A toy gearbox needs an intermediate gear that takes the motor's speed down twice in little height.

Heights z are from the motor's face.

- It turns on a fixed 2 mm steel pin, between a seat at z = 3.3 and another gear at z = 9.2, which turns on the same pin at another speed.
- Driven by a pinion of 10 teeth, module 0.5, 20°, shifted +0.3, from z = 2 to 6, at 10.64 mm centres. Reduce by at least 3:1.
- Drives a wheel of 32 teeth, module 0.5, unshifted, from z = 6.3 to 8.8, at 11.14 mm centres. Reduce by at least 2.6:1.
- The driving pinion turns at 8,000 rpm, with 6.6 mN m at peak, both ways.
- Greased for life; 200,000 a year.

Both gears are one acetal moulding, so no joint has to carry torque between them, and acetal runs on a greased steel pin without a bush.

The wheel has 32 teeth, for 3.2:1, and is 2.5 mm wide. It lies from z = 3.4 to 5.9, within the driving pinion's length and 0.4 mm under the next wheel. The small gear has 12 teeth, for 2.67:1; thirteen would give 2.46:1. It is shifted by +0.3, which fits the 11.14 mm centres and thickens its teeth.

At peak the small gear carries 6.6 x 3.2 / 3 = 7 N. It is 3.2 mm long and overlaps the next wheel at both ends. The whole gear is 5.7 mm high in a 5.9 mm space. Its 2.1 mm bore leaves 0.1 mm of play on the pin, and nearly 1.5 mm of plastic under the small teeth.

The model, in build123d:

```python
"""Cluster gear, drawn from its underside: z = 0 here is z = 3.4 from the motor's face."""

from functools import cache
from math import acos, cos, degrees, radians, sin, tan
from build123d import *

DRAFT = 0.7
FINE = 0.5
SHIFT = 0.3
BACKLASH = 0.1
PINION_TEETH = 12
GEAR_TEETH = 32
CLUSTER_H = (5.7, 7.1, 11.6)
CLUSTER_FACE = (2.5, 2.5, 4)
CLUSTER_BORE = 2.1
CUT = Mode.SUBTRACT
ORIGIN = [(0, 0)]
STANDING = (Align.CENTER, Align.CENTER, Align.MIN)


def polar(r, angle):
    return r * cos(radians(angle)), r * sin(radians(angle))


def lean(height, draft=DRAFT):
    return abs(height) * tan(radians(draft))


def post(spots, root, tip, r, draft=DRAFT, mode=Mode.ADD):
    """Round posts or core holes along z: radius r at the tip, wider at the root by the draft."""
    wide, height = r + lean(tip - root, draft), abs(tip - root)
    with Locations(*[(x, y, min(root, tip)) for x, y in spots]):
        if draft:
            Cone(*((wide, r) if tip > root else (r, wide)), height, align=STANDING, mode=mode)
        else:
            Cylinder(r, height, align=STANDING, mode=mode)


def hole(spots, mouth, end, r, draft=0):
    post(spots, mouth, end, r, draft, CUT)


def bore(spots, mouth, end, r, draft=0):
    """A hole for a pin or shaft, with a lead-in at its mouth."""
    hole(spots, mouth, end, r, draft)
    hole(spots, mouth, mouth + (0.35 if end > mouth else -0.35), r + (lean(end - mouth, draft) - 0.02 if draft else 0), 40)


def prism(sketch, root, tip, draft=0, mode=Mode.ADD, plane=Plane.XY):
    """The sketch drawn from root to tip along the plane's normal, narrowing by the draft."""
    way = 1 if tip > root else -1
    if draft:
        with BuildPart() as drawn:
            extrude(Plane.XY * sketch if way > 0 else mirror(sketch, Plane.XY, mode=Mode.PRIVATE), abs(tip - root), dir=(0, 0, way), taper=draft)
        add(drawn.part.moved(plane.offset(root).location), mode=mode)
    else:
        extrude(plane.offset(root) * sketch, abs(tip - root), dir=plane.z_dir * way, mode=mode)


@cache
def involute(module, teeth, shift):
    """A 20 degree spur gear with a tooth on +x, and fully rounded roots."""
    pitch, pressure = module * teeth / 2, radians(20)
    base, tip, root = pitch * cos(pressure), pitch + module * (1 + shift), pitch - module * (1.25 - shift)
    unroll = lambda r: tan(acos(base / r)) - acos(base / r)
    thick = module * (radians(90) + 2 * shift * tan(pressure)) - BACKLASH / 2
    half = lambda r: degrees(thick / 2 / pitch + unroll(pitch) - unroll(max(r, base)))
    start = max(base, root + 0.4 * module)
    with BuildSketch() as gear:
        with BuildLine():
            for k in range(teeth):
                at = lambda r, way, n=k: polar(r, 360 * n / teeth + way * half(r))
                for way in (-1, 1):
                    ThreePointArc(at(start, way), at((start + tip) / 2, way), at(tip, way))
                Line(at(tip, -1), at(tip, 1))
                ThreePointArc(at(start, 1), polar(root, 360 * (k + 0.5) / teeth), at(start, -1, k + 1))
        make_face()
    return gear.sketch


stage = 0
module = FINE

face, height = CLUSTER_FACE[stage], CLUSTER_H[stage]
with BuildPart() as cluster:
    prism(involute(FINE, GEAR_TEETH, 0), 0, face)
    prism(involute(module, PINION_TEETH, SHIFT), face, height)
    bore(ORIGIN, 0, height, CLUSTER_BORE / 2)

result = cluster.part
```
